A thin roller peels each pancake off a hot belt, and its front end turns in this part, which must also release the roller by hand so that the belt can be changed. Measured inward from the inner face of the frame's ear, which is 1.5 mm thick with an 8.2 mm hole, the roller's 6 mm shaft begins at 0.5 mm and its PTFE sleeve, which is pinned to the shaft 232 mm behind its own front end, at 9.5 mm, and a light spring with a 9.6 mm bore and 11 mm outside pushes the part toward the ear with about 4.5 N. The roller weighs about 0.15 kg and turns at 80° a second, without oil, beside plates at 220 °C; two rollers in each of 1,000 machines make 2,000 a year.

PTFE runs dry on steel, stands the heat and is safe beside food. The loads are only a few newtons, so its softness does no harm. The shape is round throughout and is turned from bar.

A spigot, 8 mm across and 2 mm long, sits in the ear's 8.2 mm hole. The 14 mm flange behind it rests on the ear and takes the spring. The 9 mm hub centres the spring and ends 4.5 mm from the ear, 5 mm short of the cold sleeve.

Of those 5 mm, 3 mm are the release stroke and 2 mm are room for the hot sleeve. The sleeve grows by about 0.000108 per kelvin more than the steel, so from 20 to 100 °C it takes 232 × 0.000108 × 80 = 2.0 mm. The spigot needs 2 mm to leave the ear. With a hub that ended 6.5 mm from the ear it would have only 1 mm at 100 °C, and at about 140 °C the sleeve would press on the hub. The shaft itself never enters the ear, so once the spigot is out, the roller can swing out.

The spring must allow this too. Between flange and sleeve it has 8 mm cold and 6 mm at 100 °C, and 4 mm once the spigot is out. Its designer is asked for a spring that closes to 3.5 mm or less, as five turns of its 0.7 mm wire do when the ends are ground. At 100 °C the spigot then leaves the ear with 0.5 mm to spare. Above about 120 °C the roller must cool before it can be released.

The bore is 6.1 mm and holds the shaft over 4 mm of its length, enough for so light a roller.

The model, in build123d:

```python
"""Peel cap. The roller's front bearing. Pressed back out of its ear, it lets the roller swing out and be drawn forward, which frees the belt."""

from math import atan2, cos, hypot, tan
from build123d import *

TF = 1.5
DRIVE_EAR_Y = 43
PEEL_Y = (54, 293)
SHAFT_D = 6
BUSH_D = 8
BUSH_BORE = SHAFT_D + 0.1
BUSH_L = 2
CAP_FLANGE, CAP_HUB, CAP_STROKE = (14, 1.5), 9, 3
CAP_Y = DRIVE_EAR_Y + TF
SLEEVE_GROWTH = 2  # at 100 C the sleeve's front end comes this much nearer
CAP_L = PEEL_Y[0] - SLEEVE_GROWTH - CAP_STROKE - CAP_Y


def toward(p, q, distance):
    k = distance / hypot(q[0] - p[0], q[1] - p[1])
    return p[0] + k * (q[0] - p[0]), p[1] + k * (q[1] - p[1])


def turn_at(a, p, b):
    """The angle by which a path turns left at p."""
    u, v = (p[0] - a[0], p[1] - a[1]), (b[0] - p[0], b[1] - p[1])
    return atan2(u[0] * v[1] - u[1] * v[0], u[0] * v[0] + u[1] * v[1])


def outline(points, mode=Mode.ADD):
    """A polygon; a third number rounds that corner."""
    corners, edges = [], []
    for k, p in enumerate(points):
        a, b, r = points[k - 1], points[(k + 1) % len(points)], p[2] if len(p) > 2 else 0
        half = abs(turn_at(a, p, b)) / 2
        start, end = toward(p, a, r * tan(half)), toward(p, b, r * tan(half))
        corners.append((start, end))
        if r:
            chord = ((start[0] + end[0]) / 2, (start[1] + end[1]) / 2)
            edges.append(Edge.make_three_point_arc(start, toward(p, chord, r / cos(half) - r), end))
    edges += [Edge.make_line(a[1], b[0]) for a, b in zip(corners, corners[1:] + corners[:1])]
    add(Face(Wire(edges)), mode=mode)


def turned(profile, mode=Mode.ADD):
    """Revolves (radius, z) about z."""
    with BuildSketch(Plane.XZ) as section:
        outline(profile)
    revolve(section.sketch, Axis.Z, mode=mode)


(d, t), bore, spigot = CAP_FLANGE, BUSH_BORE / 2, BUSH_D / 2
with BuildPart() as part:
    turned([(bore, -BUSH_L), (spigot - 0.3, -BUSH_L), (spigot, 0.3 - BUSH_L), (spigot, 0), (d / 2, 0), (d / 2, t), (CAP_HUB / 2, t), (CAP_HUB / 2, CAP_L), (bore, CAP_L)])

result = part.part
```
